This body fixes a small gear reducer to a machine, carries its front shaft bearing and passes 32 N m of peak torque from the ring gear behind it; 3,000 are needed a year. Measured back from the flange face, the machine has a 50 mm recess for a pilot 3 high and four M5 screws on a 70 circle at the corners of a 60 square; the 35 x 10 bearing lies from -2.5 to 7.5 with a 39.7 x 1.1 snap ring starting at 4.4, then a 42 mm shim 1.5 thick and a 42 mm bore circlip; and the ring gear's 60 mm round face is at 21, with a 46 mm recess 3.5 deep and eight M4 threads on a 53 circle, 10 degrees either side of each corner. The bearing brings 700 N radially and 225 N either way along the axis, a 39 mm carrier turns inside from 16 back, and grease must stay in.

Aluminium 6061-T6 keeps the body light, and sawn 60 mm square bar gives the flange its flats, with the corners turned to 79. Bearing seat, step and rear spigot are turned together so that shaft and gears share an axis.

The seat is 34.99, a light press. It ends at 4.4 in a step, where the snap ring stops the bearing from moving forward; the circlip groove behind stops it the other way. From there a 42 mm bore leaves the carrier 1.5 mm all round.

The spigot is 3.2 long, so it cannot bottom in the 3.5 recess. Its groove, 44.5 across, squeezes a 1 mm O-ring by a quarter.

Eight M4 screws go in from the front. Their heads sit in counterbores 6 deep, 2 mm below the flange face, which cut into the pilot's rim. At about 3,500 N each and a friction of 0.1 they hold 8 x 3,500 x 0.1 x 0.0265 = 74 N m. The housing is black anodised, then pilot and flange face are turned bright.

The part in build123d (millimetres):

```python
"""Output housing."""

from math import cos, radians, sin
from build123d import *

BEARING_GRIP = 0.01
MALE_PLAY = 0.01
EDGE = 0.3
FRAME, CORNER_D = 60, 79
PILOT_D, PILOT_L = 50, 3
MOUNT_CIRCLE, MOUNT_HOLE = 70, 5.5
MOUNT_ANGLES = range(45, 360, 90)
FLANGE_L = 10
OUTPUT_L = 21
SPIGOT_D = 46
SPIGOT_L = 3.2
CAVITY_D = 42
CORD_GROOVE_D = 44.5
CORD_GROOVE_W = 1.3
M4_CLEAR = 4.5
M4_SINK = 7.5
SCREW_CIRCLE, PAIR_ANGLE, FRONT_SEAT = 53, 10, 6
FRONT_ANGLES = [corner + side * PAIR_ANGLE for corner in MOUNT_ANGLES for side in (-1, 1)]
OUTPUT_CLIP = (42, 44.5, 1.75, 4.1, 5.9)  # DIN 472
CLIP_PLAY = 0.1
OUTPUT_SEAT_D = 35
OUTPUT_BEARING_W = 10
FRONT_BEARING_AT = -2.5
SNAP_T = 1.1
SNAP_LAND = 2
SHIM_T = 1.5
SHIM_AT = FRONT_BEARING_AT + OUTPUT_BEARING_W
SNAP_AT = SHIM_AT - SNAP_LAND - SNAP_T
OUTPUT_CLIP_AT = SHIM_AT + SHIM_T


def polar(radius, angle):
    return radius * cos(radians(angle)), radius * sin(radians(angle))


def contour(*corners):
    """The (diameter, z) points of a turned outline; a corner's third number chamfers it."""
    spots, points = [Vector(c[0] / 2, c[1]) for c in corners], []
    for corner, before, here, after in zip(corners, spots[-1:] + spots, spots, spots[1:] + spots):
        points += [here + (p - here).normalized() * corner[2] for p in (before, after)] if corner[2:] else [here]
    return [(2 * p.X, p.Y) for p in points]


def half_section(*corners):
    """The sketch that is revolved about z."""
    with BuildSketch(Plane.XZ) as half:
        Polygon(*[(d / 2, z) for d, z in contour(*corners)], align=None)
    return half.sketch


def band(bore, d, z, length):
    """The half section of a plain ring, bore or groove."""
    return half_section((bore, z), (d, z), (d, z + length), (bore, z + length))


def clip_groove(clip, z):
    seat, groove, thickness = clip[:3]
    return band(groove, 2 * seat - groove, z, thickness + CLIP_PLAY)


def bolt_circle(d, angles, z):
    return [(*polar(d / 2, angle), z) for angle in angles]


seat, pilot, spigot, end = OUTPUT_SEAT_D - BEARING_GRIP, PILOT_D - MALE_PLAY, SPIGOT_D - MALE_PLAY, OUTPUT_L + SPIGOT_L
with BuildPart() as housing:
    revolve(half_section(
        (seat, -PILOT_L, EDGE), (pilot, -PILOT_L, EDGE), (pilot, 0), (CORNER_D, 0, EDGE),
        (CORNER_D, FLANGE_L, EDGE), (FRAME, FLANGE_L), (FRAME, OUTPUT_L, EDGE), (spigot, OUTPUT_L),
        (spigot, end, EDGE), (CAVITY_D, end, EDGE), (CAVITY_D, SNAP_AT), (seat, SNAP_AT, EDGE)))
    Box(FRAME, FRAME, 3 * end, mode=Mode.INTERSECT)
    revolve(clip_groove(OUTPUT_CLIP, OUTPUT_CLIP_AT - CLIP_PLAY), mode=Mode.SUBTRACT)
    revolve(band(CORD_GROOVE_D, FRAME, OUTPUT_L + EDGE, CORD_GROOVE_W), mode=Mode.SUBTRACT)
    with Locations(bolt_circle(MOUNT_CIRCLE, MOUNT_ANGLES, 0)):
        Hole(MOUNT_HOLE / 2)
    with Locations(bolt_circle(SCREW_CIRCLE, FRONT_ANGLES, -PILOT_L)), Locations(Rot(180, 0, 0)):
        CounterBoreHole(M4_CLEAR / 2, M4_SINK / 2, PILOT_L + FRONT_SEAT)

result = housing.part
```
